- Job: hold a drone's flight board to the hull floor and keep motor vibration from its gyroscope.
- Datum: centre of the board's outline, 26 × 58 mm, nose toward −y.
- The board is 0.8 mm thick. Its top must lie level with the ribs beside and behind it, which stand 2.8 mm above the floor.
- Plugs are pushed down by hand onto sockets about 4.5 mm square at x ±9.1, y −18, −10.8, −3.6 and 3.6, and at (8.2, −25.2).
- The USB socket's legs stick out below the board: keep 8.6 × 3.4 mm free at (−6.2, −25). Its plug pushes down with up to 35 N.
- Battery leads are soldered through the board at y 23.
- Dry; 200 a year.

The thickness follows from the ribs: 2.8 − 0.8 = 2 mm. Double-sided adhesive foam both damps and holds, so the board needs no screws or holes for them.

The pad is 24 × 48 mm, 1 mm inside the board's long edges so that it does not rub on the ribs. It runs from y −28.5 to 19.5. That puts foam under every plug socket, so the board does not bend when a plug is pushed home, and stops 3.5 mm short of the battery joints' centres, whose solder stands proud below.

A window of 8.6 × 3.4 mm frees the USB socket's legs. The foam around it takes the 35 N, and how far it sinks there is to be tried.

The outline is cut from sheet on a cutting table, which needs no die for 200 pieces. All corners have a 1 mm radius.

The model, in CadQuery:

```python
"""Board pad. The origin is the centre of the pad's underside, 4.5 mm nearer the nose than the centre of the board's outline.
BOARD_PAD_Y and USB_SOCKET are measured from the board's own origin, 1 mm nearer the nose than that centre."""

import cadquery as cq

BOARD_PAD = (24, 48, 2)
BOARD_PAD_Y = -3.5
PAD_R = 1
USB_SOCKET = cq.Vector(-6.2, -24)
USB_WINDOW = (8.6, 3.4)
PAD_WINDOW = (USB_SOCKET.x, USB_SOCKET.y - BOARD_PAD_Y, *USB_WINDOW)


def rounded_block(width, length, thick):
    return (
        cq.Workplane("XY")
        .box(width, length, thick, centered=(True, True, False))
        .edges("|Z")
        .fillet(PAD_R)
    )


def pad(width, length, thick, windows=()):
    foam = rounded_block(width, length, thick)
    for x, y, *size in windows:
        foam = foam.cut(rounded_block(*size, thick).translate((x, y, 0)))
    return foam


result = pad(*BOARD_PAD, [PAD_WINDOW])
```
